Needed: 200 a year of the piece that joins a ball-screw slide to its motor and takes the screw's thrust. Datum: the screw's axis at the rail's end face; lengths run toward the motor.

- Rail end: 50 mm wide, from −16 to +5 mm high; M3 threads at ±22 mm, heights +2.2 and −12 mm; 3 mm dowels, 3 mm proud, at ±22, −5 mm.
- Two bearings, 17 mm outside and 6 mm wide each, from 1 to 13 mm; a plate clamps them from the rail side by four M2.5 at ±11.5, ±5 mm.
- Locknut, 14 mm across, from 18.5 to 23.5 mm; coupling, 19 mm across, from 24 mm. The nut's set screw at 21 mm and a clamp screw at 27.5 mm, 5.5 mm off centre, need a key from above.
- Motor adapter at 51.5 mm: 25 mm spigot, M3 at ±9, ±12 mm.
- A seat lies at −16 mm, with a shoulder 25 mm to one side; touch neither.
- Thrust 850 N either way, in room air.

The bearings must be square to the rail, so the bearing bore and the rail face are milled in one set-up, from a block of 6061-T6. The dowels then place the housing. Its base and sides stay 0.3 mm clear of the seat, which would otherwise fight them.

Thrust toward the motor lands on a lip 2 mm thick behind the bearings. Sheared at 17 mm diameter it carries 850/(π × 17 × 2) = 8 MPa. The same thrust pulls the housing off the rail. Taken about the lower screws, each upper M3 carries 850 × 12/14.2/2, about 360 N. The flange is 12.5 mm thick.

Behind the lip a 22 mm bore gives the coupling 1.5 mm all round. One 14 mm hole in the top, centred at 26.5 mm, reaches both the locknut's set screw and the coupling's clamp screw. The body narrows to 38 mm behind the flange, which leaves the four screw heads open to a straight key.

The part in CadQuery (millimetres):

```python
"""Bearing housing."""

import math
import cadquery as cq

PITCH = {2.5: 0.45, 3: 0.5}
DRILL_POINT = 140
LEAD_IN = 0.5


def pair(y, z=0):
    return [(-y, z), (y, z)]


def four(y, z):
    return pair(y, -z) + pair(y, z)


RAIL_W = 50
RAIL_BOTTOM = -16
END_BOLTS, LOW_BOLTS = pair(22, 2.2), pair(22, -12)
END_DOWELS = pair(22, -5)
STAND_CLEAR = 0.3  # the housing hangs on the rail's dowels, clear of the seat's floor and shoulder
END_W, END_BOTTOM = RAIL_W - 2 * STAND_CLEAR, RAIL_BOTTOM + STAND_CLEAR
FIXED_BEARING = (6, 17, 6)
HOUSING_L = 51.5
HOUSING_FLANGE_L = 12.5
HOUSING_FLANGE_TOP = 13
HOUSING_FACET_X = 37
HOUSING_W, HOUSING_TOP, HOUSING_FLAT, HOUSING_WAIST = 38, 16.7, 24, -7.2
HOUSING_SIDE = [(HOUSING_FLAT / 2, END_BOTTOM), (HOUSING_W / 2, HOUSING_WAIST), (HOUSING_W / 2, HOUSING_FLANGE_TOP), (HOUSING_FLAT / 2, HOUSING_TOP)]
HOUSING_FACET = [(HOUSING_W / 2, 9.3), (15.6, 14.8), (HOUSING_W / 2 + 1, HOUSING_TOP), (HOUSING_W / 2 + 1, 9.3)]
RETAINER_SPIGOT, SHOULDER_D, SHOULDER_L, COUPLING_ROOM, PILOT_D, PILOT_L = 1, 13, 2, 22, 25, 2
PILOT_LEAD_IN = 0.3
FIXED_BORE_DEPTH = RETAINER_SPIGOT + 2 * FIXED_BEARING[2]
RETAINER_BOLTS, ADAPTER_BOLTS = four(11.5, 5), four(9, 12)
ACCESS_X = 26.5
ACCESS_D = 14


def drill(body, x, spots, into, d, depth, kind):
    """Cuts equal blind holes, reamed or tapped, from the face at x; into is the way into the metal."""
    pitch = PITCH.get(d, 0)
    drill_d = round(20 * (d - {"ream": 0.2, "tap": pitch}[kind])) / 20
    drill_depth = depth + {"ream": 0.8, "tap": 2 * pitch}[kind]
    point = drill_d / 2 / math.tan(math.radians(DRILL_POINT / 2))
    profile = [
        (0, 0),
        (0, d / 2),
        (depth, d / 2),
        (depth, drill_d / 2),
        (drill_depth, drill_d / 2),
        (drill_depth + point, 0),
    ]
    for y, z in spots:
        plane = cq.Plane(origin=(x, y, z), xDir=(into, 0, 0), normal=(0, 0, 1))
        body = body.cut(cq.Workplane(plane).polyline(profile).close().revolve(360, (0, 0, 0), (1, 0, 0)))
    return body


flange = (
    cq.Workplane("XY")
    .box(HOUSING_FLANGE_L, END_W, HOUSING_FLANGE_TOP - END_BOTTOM, centered=(False, True, False))
    .translate((0, 0, END_BOTTOM))
)
barrel = (
    cq.Workplane("YZ", origin=(HOUSING_FLANGE_L, 0, 0))
    .polyline(HOUSING_SIDE + [(-y, z) for y, z in HOUSING_SIDE[::-1]])
    .close()
    .extrude(HOUSING_L - HOUSING_FLANGE_L)
)
facet = cq.Workplane("YZ", origin=(HOUSING_FACET_X, 0, 0)).polyline(HOUSING_FACET).close().extrude(HOUSING_L)

# (x, radius) corners of the bearing seat, shoulder, coupling room and pilot
room_x = FIXED_BORE_DEPTH + SHOULDER_L
bore = (
    cq.Workplane("XY")
    .polyline([
        (0, 0),
        (0, FIXED_BEARING[1] / 2 + LEAD_IN),
        (LEAD_IN, FIXED_BEARING[1] / 2),
        (FIXED_BORE_DEPTH, FIXED_BEARING[1] / 2),
        (FIXED_BORE_DEPTH, SHOULDER_D / 2),
        (room_x, SHOULDER_D / 2),
        (room_x, COUPLING_ROOM / 2),
        (HOUSING_L - PILOT_L, COUPLING_ROOM / 2),
        (HOUSING_L - PILOT_L, PILOT_D / 2),
        (HOUSING_L - PILOT_LEAD_IN, PILOT_D / 2),
        (HOUSING_L, PILOT_D / 2 + PILOT_LEAD_IN),
        (HOUSING_L, 0),
    ])
    .close()
    .revolve(360, (0, 0, 0), (1, 0, 0))
)
access = cq.Workplane("XY").center(ACCESS_X, 0).circle(ACCESS_D / 2).extrude(HOUSING_TOP)
bolt_holes = cq.Workplane("YZ").pushPoints(END_BOLTS + LOW_BOLTS).circle(3.4 / 2).extrude(HOUSING_FLANGE_L)

housing = (
    flange.union(barrel)
    .cut(facet)
    .cut(facet.mirror("XZ"))
    .cut(bore)
    .cut(access)
    .cut(bolt_holes)
)
housing = drill(housing, 0, END_DOWELS, 1, 3.03, 4, "ream")
housing = drill(housing, 0, RETAINER_BOLTS, 1, 2.5, 6.6, "tap")
housing = drill(housing, HOUSING_L, ADAPTER_BOLTS, -1, 3, 8, "tap")

result = housing
```
